This part stands a 1.4 kg table-top machine on three legs and carries its tilt pivot. Datum: table z = 0, centre axis, front -y.

- Pivot: M4 screw along x at z = 55. A fork straddles your part: 27 mm between cheeks, 33 wide, 46 long, lower edges z = 48, inner roof z = 68.3. It must stop at 12° forward and back. A 12.6 mm nut boss stands 3 mm off one flank.
- Between each cheek and your part: a 21 mm rubber friction disc, 1.4 mm thick under its 118 N squeeze.
- Legs: at the front and 120° either side, 24.5 mm wide at the sole, narrowing 3° a side. Flat tops at z = 26 from r = 24 to 64; one 2.9 mm tapping screw each, from below, at r = 47. A foot at r = 142 may see 10 N up or down.
- The body's underside, z = 64, tilts with the fork.

Indoor use; 20,000 a year.

The part needs a stiff pivot, two stops and three leg seats. I make it one ABS injection moulding, a hollow dome 156 mm across and 48.5 mm high with 2.2 mm walls.

The lug is 27 - 2 x 1.4 = 24.2 mm wide at the pivot. It is hollow, so two ribs inside carry the 118 N squeeze across it. Two side pins in the mould form the screw's hole.

The lug stands in a pocket of 41 x 52 mm that clears the fork and its nut boss. The pocket's floor is the stop: 55 - 7 cos 12° - 23 sin 12° puts it at z = 43.4, where the fork's edges land at 12°.

Each leg bears on two ribs that run from r = 24 to 64, either side of the screw boss. With 10 N up on a foot, the screw takes 10 x (142 - 63)/(63 - 47) = 49 N. A shorter seat would raise that. Notches in the rim let the legs out. The dome also has three recesses, a scoop and a round spot.

CAD program (build123d, mm):

```python
"""Base."""

import functools
import math
from build123d import *

WALL = 2.2
RIB = 1.3
DRAFT = 1.0
FINE_DRAFT = 0.6
FREE_DRAFT = 3.0
COVE, BOSS_COVE, ROOT_COVE = 1.1, 0.7, 0.5  # radii of inside corners: between two walls, round a boss and along a rib
PILOT_D = 2.3
BOSS_D = 6.0
BASE_RIM, BASE_TOP, DOME_R, DOME_CENTRE = 1.5, 50, 82, -23.5
RECESS_R, RECESS_FLOOR, RECESS_HALF_ANGLE = 65.5, 11.5, 31
SCOOP_WIDTH, SCOOP_R, SCOOP_FLOOR = 29, 32.5, 37
SPOT_R, SPOT_D, SPOT_FLOOR, DOME_BLEND, RECESS_COVE = 58.5, 6.5, 31, 1, 1.4
LEG_ANGLES = (0, 120, 240)
LEG_ROOT = 63
LEG_ROOT_WIDTH = 24.5
LEG_ROOT_TOP = 26
LEG_INNER = 24
LEG_SCREW_R = 47
LEG_SEAT_X = 8.8
LEG_SEAT_COVE = 1.2
TILT_Z = 55
TILT_RANGE = 12
TILT_BOLT_D = 4
NECK_WIDTH, NECK_LENGTH, NECK_BOTTOM, CHEEK = 33, 46, 48, 3
FRICTION_FITTED = 1.4
LUG_WIDTH, LUG_R, LUG_RIB_Y, LUG_COVE = NECK_WIDTH - 2 * (CHEEK + FRICTION_FITTED), 12, 4.5, 1
NUT_BOSS_HEIGHT = 3
POCKET_WIDTH, POCKET_LENGTH = NECK_WIDTH + 2 * NUT_BOSS_HEIGHT + 2, NECK_LENGTH + 6
POCKET_FLOOR = TILT_Z - (TILT_Z - NECK_BOTTOM) * math.cos(math.radians(TILT_RANGE)) - NECK_LENGTH / 2 * math.sin(math.radians(TILT_RANGE))


def polar(radius, angle, about=(0, 0)):
    return about[0] + radius * math.cos(math.radians(angle)), about[1] + radius * math.sin(math.radians(angle))


def lean(length, draft=DRAFT):
    """How far a drafted face moves sideways over that length."""
    return abs(length) * math.tan(math.radians(draft))


def outline(corners, plane=Plane.XY):
    """A face through corners (u, v) or (u, v, corner radius)."""
    with BuildSketch(plane) as face:
        with BuildLine():
            Polyline([corner[:2] for corner in corners], close=True)
        make_face()
        for u, v, radius in (corner for corner in corners if len(corner) > 2 and corner[2]):
            fillet(face.vertices().sort_by_distance((u, v, 0))[0], radius)
    return Sketch([f if f.normal_at().dot(plane.z_dir) > 0 else -f for f in face.sketch.faces()])


def oblong(width, length, radius=0, at=(0, 0)):
    return outline([(at[0] + i * width / 2, at[1] + j * length / 2, radius) for i, j in ((-1, -1), (1, -1), (1, 1), (-1, 1))])


def turned(corners, arc=360):
    """A solid of revolution about z from its half section."""
    with BuildPart() as solid:
        revolve(outline(corners, Plane.XZ), Axis.Z, arc)
    return solid.part


def tapered(sketch, wide, narrow, draft=DRAFT):
    """A sketch drawn from the height where it is widest to the other, with draft."""
    with BuildPart() as solid:
        extrude(sketch, abs(narrow - wide), taper=draft)
        if narrow < wide:
            mirror(about=Plane.XY, mode=Mode.REPLACE)
    return solid.part.moved(Pos(0, 0, wide))


def posts(places, root, tip, diameter, draft=FINE_DRAFT, edge=0):
    """Bosses or core pins along z: the diameter holds at the tip, whose edge may be round, and grows toward the root."""
    post = turned(((0, root), (diameter / 2 + lean(tip - root, draft), root), (diameter / 2, tip, edge), (0, tip)))
    return [post.moved(Pos(x, y, 0)) for x, y in places]


def pins(places, start, end, diameter):
    """Straight pins or pin holes along z."""
    return posts(places, start, end, diameter, 0)


def pilots(places, mouth, depth):
    """Cored holes for tapping screws, with a lead-in; a negative depth runs down."""
    way, r = math.copysign(1, depth), PILOT_D / 2
    hole = turned(((0, mouth), (r + 0.4, mouth), (r, mouth + 0.6 * way), (r - lean(depth, FINE_DRAFT), mouth + depth), (0, mouth + depth)))
    return [hole.moved(Pos(x, y, 0)) for x, y in places]


def pocket_tool(sketch, mouth, floor, cove, draft=DRAFT):
    """The room of a pocket with draft, whose floor meets its walls in a cove."""
    with BuildPart() as room:
        add(tapered(sketch, mouth, floor, draft))
        fillet(room.edges().group_by(Axis.Z)[0 if floor < mouth else -1], cove)
    return room.part


def inside_corners(builder, select=Select.LAST, crests=()):
    """The edges of a builder's last feature at which two faces meet in a sharp inside corner, but for those across ribs' crests at the given heights."""
    sides = {edge: [] for edge in builder.edges(select) if not any(max(abs((edge @ t).Z - z) for t in (0, 0.5, 1)) < 0.01 for z in crests)}
    corners = ShapeList()
    for face in builder.faces():
        for edge in face.edges():
            sides.get(edge, []).append((edge, face))
    for (edge, face), (_, other) in (pair for pair in sides.values() if len(pair) == 2):
        if face.normal_at(edge @ 0.5).cross(other.normal_at(edge @ 0.5)).dot(edge % 0.5) < -0.1:
            corners.append(edge)
    return corners


@functools.cache
def dome(depth=0.0):
    """The base's dome with its recesses, or the surface that lies depth under it."""
    bottom = BASE_RIM - depth
    with BuildPart() as solid:
        with BuildSketch(Plane.XZ) as half:
            with Locations((0, DOME_CENTRE)):
                Circle(DOME_R - depth)
            with Locations((0, bottom)):
                Rectangle(DOME_R, BASE_TOP - depth - bottom, align=Align.MIN, mode=Mode.INTERSECT)
            fillet(half.vertices().group_by(Axis.Y)[-1].sort_by(Axis.X)[-1], 14 - depth)
        revolve(axis=Axis.Z)
        with BuildSketch(mode=Mode.PRIVATE) as sector:
            apex = (0, -depth / math.sin(math.radians(RECESS_HALF_ANGLE)))
            add(outline([apex, *(polar(110, 90 + side * RECESS_HALF_ANGLE, apex) for side in (-1, 1))]))
            Circle(RECESS_R - 0.5 - depth, mode=Mode.SUBTRACT)
            fillet(sector.vertices().sort_by(Axis.Y)[:2], 2.6 + depth)
        hollow = pocket_tool(sector.sketch, 31, RECESS_FLOOR - depth, RECESS_COVE + depth, FREE_DRAFT)
        scoop = oblong(SCOOP_WIDTH + 2 * depth, 50 + 2 * depth, SCOOP_WIDTH / 2 - 0.5 + depth, (0, -SCOOP_R - 25))
        add([*(hollow.rotate(Axis.Z, angle) for angle in LEG_ANGLES), pocket_tool(scoop, BASE_TOP + 1, SCOOP_FLOOR - depth, RECESS_COVE + depth, FREE_DRAFT)], mode=Mode.SUBTRACT)
        if depth in (0, WALL):
            fillet(solid.edges(Select.NEW), DOME_BLEND)
        add(posts([(0, -SPOT_R)], SCOOP_FLOOR + 1, SPOT_FLOOR - depth, SPOT_D + 2 * depth, FREE_DRAFT, ROOT_COVE + depth), mode=Mode.SUBTRACT)
        pocket = oblong(POCKET_WIDTH + 2 * depth, POCKET_LENGTH + 2 * depth, 3 + depth)
        add(pocket_tool(pocket, BASE_TOP + 1, POCKET_FLOOR - depth, COVE + depth), mode=Mode.SUBTRACT)
        if depth == WALL:
            fillet(solid.edges(Select.NEW), COVE)
        add(tilt_lug(depth))
        fillet(solid.edges(Select.NEW), LUG_COVE + depth)
    return solid.part


def tilt_lug(depth):
    """The lug that the fork straddles."""
    foot, top, r = POCKET_FLOOR - 4, TILT_Z + LUG_R - depth, LUG_R - depth
    with BuildPart() as lug:
        add(tapered(oblong(LUG_WIDTH - 2 * depth + 2 * lean(TILT_Z - foot, FINE_DRAFT), 4 * LUG_R), foot, top + 1, FINE_DRAFT))
        extrude(outline(((-r - 0.8, foot), (r + 0.8, foot), (r - 0.6, top, r - 1), (-r + 0.6, top, r - 1)), Plane.YZ), LUG_WIDTH, both=True, mode=Mode.INTERSECT)
        fillet([edge for edge in lug.edges() if abs(edge.center().X) > LUG_WIDTH / 4 and edge.center().Z > foot + 1], LUG_COVE)
    return lug.part


def leg_notches():
    notch = tapered(oblong(LEG_ROOT_WIDTH + 0.6, 30, at=(0, -LEG_ROOT - 15 + 2.6)), BASE_RIM, LEG_ROOT_TOP, FREE_DRAFT)
    return [notch.rotate(Axis.Z, angle) for angle in LEG_ANGLES]


def cross_pin(start, end):
    """The tilt bolt's hole, along x."""
    return pins([(0, 0)], start, end, TILT_BOLT_D + 0.2)[0].moved(Plane.YZ.shift_origin((0, 0, TILT_Z)).location)


screws = [polar(LEG_SCREW_R, angle - 90) for angle in LEG_ANGLES]
with BuildPart() as seats:  # each leg bears on two ribs, inboard and outboard of its screw: 10 N on a foot, up or down, asks 50 N of the screw
    add(posts([(0, -LEG_SCREW_R)], BASE_TOP, LEG_ROOT_TOP, BOSS_D))
    ribs = [oblong(RIB + 0.4, LEG_ROOT + 1 - LEG_INNER, at=(x, -(LEG_ROOT + 1 + LEG_INNER) / 2)) for x in (-LEG_SEAT_X, LEG_SEAT_X)]
    add([tapered(rib, BASE_TOP, LEG_ROOT_TOP, FINE_DRAFT) for rib in (*ribs, oblong(2 * LEG_SEAT_X, RIB + 0.4, at=(0, -LEG_SCREW_R)))])
    fillet(inside_corners(seats, Select.ALL), LEG_SEAT_COVE)
    add([seats.part.rotate(Axis.Z, angle) for angle in LEG_ANGLES[1:]])
    for y in (-LUG_RIB_Y, LUG_RIB_Y):  # ribs that carry the tilt joint's squeeze across the lug
        add(tapered(oblong(LUG_WIDTH - WALL, RIB + 0.4, at=(0, y)), TILT_Z + LUG_R, NECK_BOTTOM, FINE_DRAFT))
    add(dome(WALL / 2), mode=Mode.INTERSECT)
with BuildPart() as base:
    add(dome())
    add(dome(WALL), mode=Mode.SUBTRACT)
    fillet(inside_corners(base), BOSS_COVE)
    add(seats.part)
    fillet(inside_corners(base, crests=(LEG_ROOT_TOP, NECK_BOTTOM)), ROOT_COVE)
    add(leg_notches(), mode=Mode.SUBTRACT)
    add(pilots(screws[:1], LEG_ROOT_TOP, 9.2) + pilots(screws[1:], LEG_ROOT_TOP, 14), mode=Mode.SUBTRACT)
    add(cross_pin(-LUG_WIDTH, LUG_WIDTH), mode=Mode.SUBTRACT)

result = base.part
```
